The back closes a dressing table's case and holds up its mirror. Datum: middle of its lower edge, x to the right, z up.

- Two sides stand 870 mm apart. From each, two 7 mm cam pins reach 34 mm inward to the cam's centre, at z = 41 and 105.
- The top lies at z = 146, with holes 11 mm deep for 8 x 30 dowels at x = ±221.25. The floor sends 4 x 40 screws up at the same x.
- A 15 mm divider meets the front face at x = 0, with screw pilots at z = 41, 73 and 105. The middle one is for a 4.2 mm wall-strap screw.
- Two mirror rails, 12 mm thick, lie on the rear face at x = ±150, with M6 x 20 bolts at z = 28 and 124. Pulling the mirror puts up to 280 N in a bolt.

The rear face is turned to a wall, out of sight. Make 5,000 a year.

Four bolts carry the mirror, so their hold comes first. After the 12 mm rail, a 20 mm bolt has 8 mm left. A T-nut lying on the front face of a 15 mm board would hardly meet it. I sink each nut's flange 6.5 mm into the front, which leaves 8.5 mm of board under it and lets the bolt enter the barrel by 7.5 mm. At 280 N the flange presses on the board with less than 2 N/mm².

The panel is 870 x 146 mm in 15 mm MDF and fits between the sides, floor and top. Its four cam bores, 15 mm across and 12 mm deep, open on the rear face, where nobody sees them, and leave 3 mm of board in front.

The two divider screws are countersunk from behind. The strap's hole is left plain, because a washer and strap lie on it.

It is sawn, painted and bored in both faces on a router; a jig guides the holes in its edges.

The model, in OpenSCAD:

```openscad
// Back.

$fn = 96;
eps = 0.01;

WIDTH = 900;
BOARD = 15;
OPENING_H = 146;
SIDE_X = (WIDTH - BOARD) / 2;
BAY_X = SIDE_X / 2;
SYSTEM = 32; // pitch of the 32 mm cabinet system
BACK_FIXING_Z = [OPENING_H / 2 - SYSTEM, OPENING_H / 2 + SYSTEM];
CAM_SETBACK = 34;
CAM_BORE = [15, 12];
PIN_BORE = [8, CAM_SETBACK];
DOWEL_IN_EDGE = [8.1, 21];
PANEL_CLEAR = 4.5;
PANEL_PILOT = [2.8, 27];
PANEL_SINK = 8;
TEE_BORE = 7.5;
TEE_SEAT_D = 20;
TEE_GRIP = 8.5; // board under a sunk T-nut's flange
RAIL_X = 150;
RAIL_BACK_Z = [28, 124];

function pair(size) = [-size, size];

BACK_W = WIDTH - 2 * BOARD;

// Places on the faces of the board, each with its z axis pointing in
module front(x, z) translate([x, -BOARD / 2, z]) rotate([-90, 0, 0]) children();
module rear(x, z) translate([x, BOARD / 2, z]) rotate([90, 0, 0]) children();
module left(z) translate([-BACK_W / 2, 0, z]) rotate([0, 90, 0]) children();
module right(z) translate([BACK_W / 2, 0, z]) rotate([0, -90, 0]) children();
module top(x) translate([x, 0, OPENING_H]) rotate([180, 0, 0]) children();
module bottom(x) translate([x, 0, 0]) children();

// size is [diameter, depth]
module bore(size)
    translate([0, 0, -eps])
        cylinder(d = size[0], h = size[1] + eps);

module through(d) bore([d, BOARD + eps]);

// 90 degree countersink
module sink(d)
    translate([0, 0, -eps])
        cylinder(r1 = d / 2 + eps, r2 = 0, h = d / 2 + eps);

module back()
    difference() {
        translate([-BACK_W / 2, -BOARD / 2, 0])
            cube([BACK_W, BOARD, OPENING_H]);

        // screw holes
        for (z = BACK_FIXING_Z)
            rear(0, z) {
                through(PANEL_CLEAR);
                sink(PANEL_SINK);
            }

        // T-nut seats and bores
        for (x = pair(RAIL_X), z = RAIL_BACK_Z)
            front(x, z) {
                through(TEE_BORE);
                bore([TEE_SEAT_D, BOARD - TEE_GRIP]);
            }

        // strap screw hole
        rear(0, OPENING_H / 2) through(PANEL_CLEAR);

        // cam bores
        for (x = pair(BACK_W / 2 - CAM_SETBACK), z = BACK_FIXING_Z)
            rear(x, z) bore(CAM_BORE);

        // cam pin bores
        for (z = BACK_FIXING_Z) {
            left(z) bore(PIN_BORE);
            right(z) bore(PIN_BORE);
        }

        // dowel holes
        for (x = pair(BAY_X))
            top(x) bore(DOWEL_IN_EDGE);

        // screw pilots
        for (x = pair(BAY_X))
            bottom(x) bore(PANEL_PILOT);
    }

back();
```
